A desktop robot arm's turret needs a floor that joins it to the horn of the turning servo. From the turning axis, with x to the rear: the walls' inner faces are at y = ±23.5 mm and the cross struts' at x = ±23.5. Slots 3.2 mm high in the 3 mm walls are centred on x = −15 and 17 (14.2 and 10.2 long) at the left, −y, and on −17 and 15.5 (10.2 and 13.2 long) at the right. A 3 mm rib at y = −4.3 to −1.3 stands in the floor with two feet, which reach inward from the ends to x = −15 and 16. The horn below has a flat 7 mm hub, a centre screw with a 4 mm head, and holes for 2 mm pointed screws at x = ±11 and y = ±7. The arm tips the floor with 0.11 N m fore and aft, and the servo stalls at 0.13 N m. Make 3,000 a year.

I cut this from 3 mm plywood by laser, the same thickness as the slots expect. The body is 44 × 47 mm: it fills the width between the walls and stops 1.5 mm short of each strut, so it never holds the struts off their seats.

The tabs are 2.6 mm long in 3 mm walls. They end below the outer face, and the floor's shoulders meet the walls first. Since the slots are not symmetrical, the floor goes in only one way round.

The centre hole is 5 mm. It passes the 4 mm screw head, yet leaves the floor standing on the 7 mm hub. Four 2.2 mm holes take the horn's screws. The pair at ±11 mm carries the tipping moment: 0.11 N m over 22 mm is 5 N each. The rib's feet enter 3.2 mm notches open to the ends.

The part in CadQuery (millimetres):

```python
"""Turret floor."""

import cadquery as cq

T = 3  # plywood
PLAY = 0.2  # in mortises and windows, and between links that turn on each other
TAB = 2.6  # tabs end just below the face, so that the screws draw the shoulders tight
LEAD_IN = 0.4
M2_HOLE = 2.2
HORN_T = 1.5
HORN_TOP = 13.9
HORN_SEAT = HORN_TOP - HORN_T
HORN_SCREWS = (11, 15)
SHORT_HORN_TIP = 7
FLOOR_SCREWS = [(-HORN_SCREWS[0], 0), (HORN_SCREWS[0], 0), (0, -SHORT_HORN_TIP), (0, SHORT_HORN_TIP)]
FLOOR_HOLE = 5  # passes the shaft screw, and leaves the floor standing on the hub
LEVER_AT = HORN_SEAT - T  # a lever lies round the hub, under the horn's arm
OUTER = 26.5  # half the width over the side plates
INNER = OUTER - T
FLOOR_L = 44
FLOOR_TABS = {-1: (14, 10), 1: (10, 13)}  # front and rear tab on the left and right
RIB_FEET = (7, 6)
STEP = T + PLAY
Y_CRANK = -OUTER + LEVER_AT
Y_PUSH = Y_CRANK + STEP
Y_LEFT_FOREARM = Y_PUSH + STEP
Y_LEFT_UPPER = Y_LEFT_FOREARM + STEP
Y_RIB = Y_LEFT_UPPER + STEP


def tab(a, b, side):
    """A tenon on an edge, with a lead-in at both corners."""
    root = side * INNER
    shoulder = side * (INNER + TAB - LEAD_IN)
    tip = side * (INNER + TAB)
    return (
        cq.Workplane("XY")
        .polyline([(a, root), (a, shoulder), (a + LEAD_IN, tip), (b - LEAD_IN, tip), (b, shoulder), (b, root)])
        .close()
        .extrude(T)
    )


def mortise(x, y, length, height):
    return cq.Workplane("XY").center(x, y).rect(length + PLAY, height + PLAY).extrude(T)


def floor_tabs(side):
    front, rear = FLOOR_TABS[side]
    return (-FLOOR_L / 2, front - FLOOR_L / 2), (FLOOR_L / 2 - rear, FLOOR_L / 2)


floor = cq.Workplane("XY").box(FLOOR_L, 2 * INNER, T, centered=(True, True, False))
for side in (-1, 1):
    for a, b in floor_tabs(side):
        floor = floor.union(tab(a, b, side))
for end, foot in zip((-1, 1), RIB_FEET):
    floor = floor.cut(mortise(end * (FLOOR_L - foot) / 2, Y_RIB + T / 2, foot, T))
floor = floor.faces(">Z").workplane(origin=(0, 0, 0)).hole(FLOOR_HOLE)
floor = floor.faces(">Z").workplane(origin=(0, 0, 0)).pushPoints(FLOOR_SCREWS).hole(M2_HOLE)

result = floor
```
